- Foot on each end of a multirotor's landing skid; it is all that should touch flat ground.
- The skid is a 10 mm tube with a plain sawn end.
- The lowest other part, a joint in the skid's middle, hangs 10.5 mm below the tube's axis.
- Load: 81 N on a hard landing, 162 N if one foot lands first.
- It must stay on when dragged through grass, and be replaceable by hand.
- Sun, ozone, dew, stones.
- 1,600 a year.

Standing clear of the joint needs a radius above 10.5 mm; 12.5 mm leaves 2 mm before any weight is on it. At rest each foot bears 27 N, a third of the hard landing's load: the skid's end bends up about 0.9 mm and the rubber gives about 0.4 mm, so some 0.7 mm is left. At 81 N the skid alone would bend about 2.7 mm, so on a hard landing the joint touches the ground too and takes part of the load. That misses the brief, by which only the feet should touch. With up to 1.2 mm of give in the rubber the foot must make up 3.9 mm, so the radius must be above 14.4 mm: 16 mm, with the other outside radii in proportion, leaves 1.6 mm and adds about 10 g a foot. Leg tubes 3.6 mm shorter then keep the frame's height. With 162 N on one foot the skid tilts, and its middle sinks no further. The bumper is a barrel 36 mm long that tapers to both ends, so it slides over grass.

It holds by its own stretch. The socket is 9.2 mm for a 10 mm tube, and 30 mm deep, so there is a long grip and no glue, and a worn bumper can be pulled off by hand. The remaining 6 mm closes the end over the tube's sawn edge.

EPDM stands sun, ozone and water. The part is pressed and cured in a split mould round a core pin, which forms the blind socket. Two grooves ring the barrel, with 3.9 mm of rubber left under them. Edges are rounded 0.8 mm.

CAD program (build123d, mm):

```python
"""Skid bumper."""

from build123d import *

SKID_D = 10
BUMPER_R, BUMPER_L, BUMPER_SOCKET, BUMPER_GRIP = 12.5, 36, 30, 0.8
DOWN = (Align.CENTER, Align.CENTER, Align.MAX)


def drill(places, d, depth):
    """Holes in the part being built, down each place's Z."""
    with Locations(*places):
        Cylinder(d / 2, depth, align=DOWN, mode=Mode.SUBTRACT)


def bumper_outside():
    """A barrel with two grooves."""
    half = [(7, 0), (9.5, 3), (10.8, 8), (8.5, 8.8), (8.5, 10.7), (BUMPER_R - 0.6, 11.5), (BUMPER_R, 15)]
    with BuildPart() as part:
        with BuildSketch(Plane.XZ) as outline:
            Polygon((0, 0), *half, *[(r, BUMPER_L - z) for r, z in half[::-1]], (0, BUMPER_L), align=None)
            fillet([v for v in outline.vertices() if v.X > 1], 0.8)
        revolve(axis=Axis.Z)
    return part.part


with BuildPart() as part:
    add(bumper_outside())
    drill([Rot(180, 0, 0)], SKID_D - BUMPER_GRIP, BUMPER_SOCKET)

result = part.part
```
